An operator steers a lifting tool by a handlebar on a sloping stem. This part closes the stem's lower end and gives the handlebar's clamps their seat.

- Datum: middle of the seat, which is vertical and faces the operator.
- Stem: rectangular steel tube, 40 mm wide and 30 mm deep, 41° from vertical, cut off vertically; permanent joint.
- Clamps: two, each 26 mm wide and 52 mm high, centred 30 mm left and right.
- Screws: two M6 per clamp, 19 mm above and below the middle, with lock nuts behind, 11.5 mm over corners.
- Load: 100 N in any direction at the handlebar's end, 290 mm from the middle.
- 60 a year.

The clamps need a flat, wide seat, and the stem offers only a cut tube. An 8 mm S235 plate, laser-cut, bridges the two.

Its size follows from the clamps. They reach 43 mm to each side and 26 mm up and down, and 92 x 60 mm leaves a rim of 3 to 4 mm round them. Cut at its slope, the stem covers 40 x 46 mm, so there is a ledge for the weld on all four sides.

The four 6.6 mm holes fall outside the tube. A lock nut's corner comes to about 4 mm from the tube's wall, so the side welds have to be kept small there.

Strength is no issue. A 100 N push at the handlebar's end makes 29 N m, which the two clamps, 60 mm apart, pass on as about 480 N each. The thickness serves a flat seat after welding. The corners are rounded to 5 mm.

The part in CadQuery (millimetres):

```python
"""Stem end. z = 0 is the back, which is welded to the stem; the seat is at z = 8, and y points up."""

import cadquery as cq

CLEAR = {4: 4.5, 5: 5.5, 6: 6.6, 8: 9, 10: 11, 12: 13.5, 16: 17.5, 20: 22}
JOINT_T = 8
STEM_END = (92, 60)
CLAMP_SCREW = 19
CLAMP_X = (30, 110)


def four(x, y):
    return [(i * x, j * y) for i in (-1, 1) for j in (-1, 1)]


result = (
    cq.Workplane("XY")
    .box(*STEM_END, JOINT_T, centered=(True, True, False))
    .edges("|Z")
    .fillet(5)
    .faces(">Z")
    .workplane(origin=(0, 0, JOINT_T))
    .pushPoints(four(CLAMP_X[0], CLAMP_SCREW))
    .hole(CLEAR[6])
)
```
